Inside the palm cover of a reel, a plastic double gear that drives the line guide needs a fixed axis, 15.5 mm forward of the spool's. The cover is 1 mm aluminium there, with a 2.5 mm hole in a flat 4.4 mm wide at the bottom of a dimple; measured inward from its outer face, the gear has a 3.08 mm bore and must run between 6.0 and 11.5 mm, with slight end play, and be removable. A spinning spool limits the room to 15 mm, the load is a few newtons sideways, grease and some water are present, and the yearly need is 40,000.

Stainless 304 rod suits a post that sits in the wet and is fixed by upsetting its end. It is headed, because the collar is much thicker than the rest, and the groove is then turned.

The gear starts 5 mm behind the sheet's inner face, so a collar 5 mm across and 4.9 mm long spans that distance. It gives the gear a face to run against and the cover a broad shoulder. The 2.5 mm tail goes through the hole and is riveted to a 3.75 mm head, 0.6 mm high, which fits the flat in the dimple.

The journal is 3 mm thick, with 0.08 mm of play in the bore, and 5.7 mm long for a 5.5 mm gear, so 0.1 mm is left at each end. A standard clip in a 2.3 mm groove keeps the gear on and lets it come off again. The post ends 13.1 mm from the outer face, short of the spool.

CAD program (OpenSCAD, mm):

```openscad
// Idler post.

$fn = 96;

RIVET_H = 0.6;  // height of a riveted head
COVER_T = 1;
POST_D = 3;
CLIP_GROOVE = 2.3;  // DIN 6799
CLIP_T = 0.6;
YOKE_TAIL = 2.5;
WORM_GEAR_X = 19.5;
IDLER_X = 23;
IDLER_W = 2;
IDLER_SEAT_X = 31;

collar = IDLER_SEAT_X - COVER_T - IDLER_X - IDLER_W - 0.1;
journal = IDLER_W + IDLER_X - WORM_GEAR_X + 0.2;

// Height at which step i begins.
function level(steps, i) = i == 0 ? 0 : level(steps, i - 1) + steps[i - 1][1];

// Revolves [diameter, length] steps upward from z.
module stepped(steps, z = 0) {
    n = len(steps);
    translate([0, 0, z])
        rotate_extrude()
            polygon([
                [0, 0],
                for (i = [0 : n - 1], j = [0, 1])
                    [steps[i][0] / 2, level(steps, i + j)],
                [0, level(steps, n)]
            ]);
}

module post() {
    stepped(
        [
            [1.5 * YOKE_TAIL, RIVET_H],
            [YOKE_TAIL, COVER_T],
            [5, collar],
            [POST_D, journal],
            [CLIP_GROOVE, CLIP_T + 0.05],
            [POST_D, 0.8]
        ],
        -RIVET_H
    );
}

post();
```
